- Keeps fingers and grass out of the gears below a drone's propeller. It must come off by hand for a gear change, below 10 N.
- Datum: rotor axis; z 0 on the arm's deck, where the cap sits.
- Gear: 21.1 across, z 0.6 to 2.6; its 4.9 hub passes up through the cap. The propeller's hub starts at z 5.1.
- Motor pinion: 12 from the rotor axis, 4.24 across, top z 3.1; its 1.0 shaft ends at z 3.9.
- Arm's rim round the deck: 1 high, inside radius 12.4 about the rotor and 5.7 about the motor, joined by hollow curves.
- Beside the rotor, at right angles to the line to the motor, two slots 5.6 wide, from 10.1 to 12.4 out from the rotor axis, go down through the deck. Behind each, the pod's wall (inside radius 12.46) has a window 5 wide, top edge z −7. A plate lies at z −9.
- 400,000 a year.

There is room for a lid 4.5 mm high: that leaves 0.6 mm below the propeller. The walls stand about 0.7 mm clear of the gear, and the outline fits inside the arm's rim. A 5.8 mm hole passes the hub. A 1.6 mm hole clears the motor shaft, whose end stands above the roof's inner face.

Two snap legs replace screws. They are 0.95 mm thick and narrow from 5 to 3.8 mm towards their tips. They reach through the deck to windows in the pod's wall, which makes them long enough to bend easily. Their barbs stand out 0.5 mm and slope 30°, so a straight pull cams them inward. I estimate 7 N to pull the cap off, to be tested.

ABS moulding suits the thin springy legs. Tapered blades of the tool come down outside each leg to form the barb, so no side slide is needed.

The part in FreeCAD (millimetres):

```python
"""Gear cap. The lobed cover snaps into the pod, under the propeller. Its catches slope, so that it pulls off with about 7 N for a change of gear.
The rotor axis is at x 86, y 0, and the arm's deck at z 10; the motor lies toward -x."""

import math
import FreeCAD as App
import Part
from FreeCAD import Vector

ARM_L = 86
THIN = 1.0
POD_R, LOBE_R, POD_BLEND = 13.5, 6.8, 10
MOUNT_Z = 10
DOME_H = 14.5
DOME_IN = 1.25
CAP_LEG, CAP_CATCH, CAP_BARB, CAP_RAMP = (5, 3.8), 3.15, 0.5, 0.85  # the gear cap's snap legs, with catches that slope 30 degrees
HUB_HOLE, LOBE_HOLE = 5.8, 1.6
MODULE = 0.3
PINION_TEETH = 11
GEAR_TEETH = 69
CENTRES = MODULE * (PINION_TEETH + GEAR_TEETH) / 2
MOTOR_X = ARM_L - CENTRES


def stack(*levels):
    """The pod's outline at several (height, inset) levels, with straight flanks between them."""
    return Part.makeLoft([pod_outline(z, by) for z, by in levels], True, True)


def bore(x, diameter, z0, z1):
    return Part.makeCylinder(diameter / 2, z1 - z0, Vector(x, 0, z0))


def turned(*profile):
    """A solid of revolution about the rotor axis from (radius, height) points."""
    points = [Vector(ARM_L + r, 0, z) for r, z in profile]
    face = Part.Face(Part.makePolygon(points + points[:1]))
    return face.revolve(Vector(ARM_L, 0, 0), Vector(0, 0, 1), 360)


def pod_outline(z, by=0.0):
    """The round pod and the motor's lobe, with a hollow blend on each side."""
    a, b = POD_R + POD_BLEND, LOBE_R + POD_BLEND
    back = (CENTRES ** 2 + a ** 2 - b ** 2) / (2 * CENTRES)
    pod, lobe = Vector(ARM_L, 0, z), Vector(MOTOR_X, 0, z)
    blends = [Vector(ARM_L - back, side * math.sqrt(a ** 2 - back ** 2), z) for side in (-1, 1)]
    on_pod = [pod + (blend - pod).normalize() * (POD_R - by) for blend in blends]
    on_lobe = [lobe + (blend - lobe).normalize() * (LOBE_R - by) for blend in blends]
    hollow = [blend + ((p + q) * 0.5 - blend).normalize() * (POD_BLEND + by) for blend, p, q in zip(blends, on_pod, on_lobe)]
    arcs = [
        (on_pod[0], Vector(ARM_L + POD_R - by, 0, z), on_pod[1]),
        (on_pod[1], hollow[1], on_lobe[1]),
        (on_lobe[1], Vector(MOTOR_X - LOBE_R + by, 0, z), on_lobe[0]),
        (on_lobe[0], hollow[0], on_pod[0]),
    ]
    return Part.Wire([Part.Arc(*arc).toShape() for arc in arcs])


def cap_room():
    return stack((MOUNT_Z, DOME_IN + 0.95), (DOME_H - 1.4, DOME_IN + THIN), (DOME_H - THIN, DOME_IN + THIN + 0.4))


def cap_leg_width():
    """The taper of the cap's legs, right across the pod."""
    low, high = CAP_LEG[1] / 2, CAP_LEG[0] / 2
    corners = [(-low, THIN + 0.25), (low, THIN + 0.25), (high, MOUNT_Z), (-high, MOUNT_Z)]
    points = [Vector(ARM_L + x, -3 * POD_R, z) for x, z in corners]
    return Part.Face(Part.makePolygon(points + points[:1])).extrude(Vector(0, 6 * POD_R, 0))


r, tip = POD_R - DOME_IN, THIN + 0.25
barb = r + 0.08 + CAP_BARB
legs = turned((r - 0.95, MOUNT_Z), (r, MOUNT_Z), (r + 0.08, CAP_CATCH), (barb, CAP_CATCH - CAP_RAMP), (barb, CAP_CATCH - CAP_RAMP - 0.2), (r + 0.05, tip), (r - 0.85, tip))

cap = stack((MOUNT_Z, DOME_IN), (DOME_H - 0.8, DOME_IN + 0.05), (DOME_H, DOME_IN + 0.7))
cap = cap.cut(cap_room())
cap = cap.cut(bore(ARM_L, HUB_HOLE, DOME_H - THIN, DOME_H))
cap = cap.cut(bore(MOTOR_X, LOBE_HOLE, DOME_H - THIN, DOME_H))
cap = cap.fuse(legs.common(cap_leg_width()).Solids).removeSplitter()

result = cap
Part.show(result)
```
